Two of these carry the wheel of a trailing castor under a field cart, one on each side of a tyre 400 mm in diameter and 100 mm wide. Measured from the axle, a steel bridge plate lies above with its underside at 199 mm, and runs from 97 to 187 mm toward the swivel; the legs hang from that underside with their inner faces 112 mm apart. An M12 bolt is the axle. One castor may see 1.2 kN upward, and 600 N sideways at the ground from a rut. Mud and rain are normal, and 40 legs are needed a year.

The leg has to reach sideways from the axle to the bridge, and a flat plate does that without a bend. I cut it by laser from 10 mm S355, which welds directly to the steel bridge, and zinc-plate the fork after welding.

The top edge is 90 mm long, the full length of the bridge, for the longest weld. From there both edges run straight to a 19 mm radius round the axle, which leaves 12.7 mm of steel round the 12.5 mm hole.

Side load sets the thickness. Half of 600 N on 199 mm is 60 N m at the weld; a section 90 wide and 10 thick has 1,500 mm³, so 40 MPa. The upward load acts in the plane of the plate. The side load, 200 mm below the axle, adds 600 x 200 / 122 = 980 N to one leg's 600 N: 1,580 N x 142 mm on 13,500 mm³ is only 17 MPa.

The part in build123d (millimetres):

```python
"""Fork leg. The axle is at its origin; x runs toward the swivel."""

import math
from build123d import *

CLEAR = {3: 3.4, 4: 4.5, 5: 5.5, 6: 6.6, 8: 8.4, 10: 11, 12: 12.5}
TRAIL = 142
CASTOR_R = 200
BRIDGE_T, BRIDGE_L, BRIDGE_TOP = 15, 90, 414
LEG_T = 10
LEG_END_R = 19
CUT = Mode.SUBTRACT


def polar(radius, angle):
    return radius * math.cos(math.radians(angle)), radius * math.sin(math.radians(angle))


top = BRIDGE_TOP - BRIDGE_T - CASTOR_R
near, far = (TRAIL - BRIDGE_L / 2, top), (TRAIL + BRIDGE_L / 2, top)
touch = lambda p, side: polar(LEG_END_R, math.degrees(math.atan2(p[1], p[0]) + side * math.acos(LEG_END_R / math.hypot(*p))))
with BuildPart() as leg:
    with BuildSketch():
        with BuildLine():
            Polyline(touch(far, -1), far, near, touch(near, 1))
            ThreePointArc(touch(near, 1), polar(LEG_END_R, 235), touch(far, -1))
        make_face()
        Circle(CLEAR[12] / 2, mode=CUT)
    extrude(amount=LEG_T)

result = leg.part
```
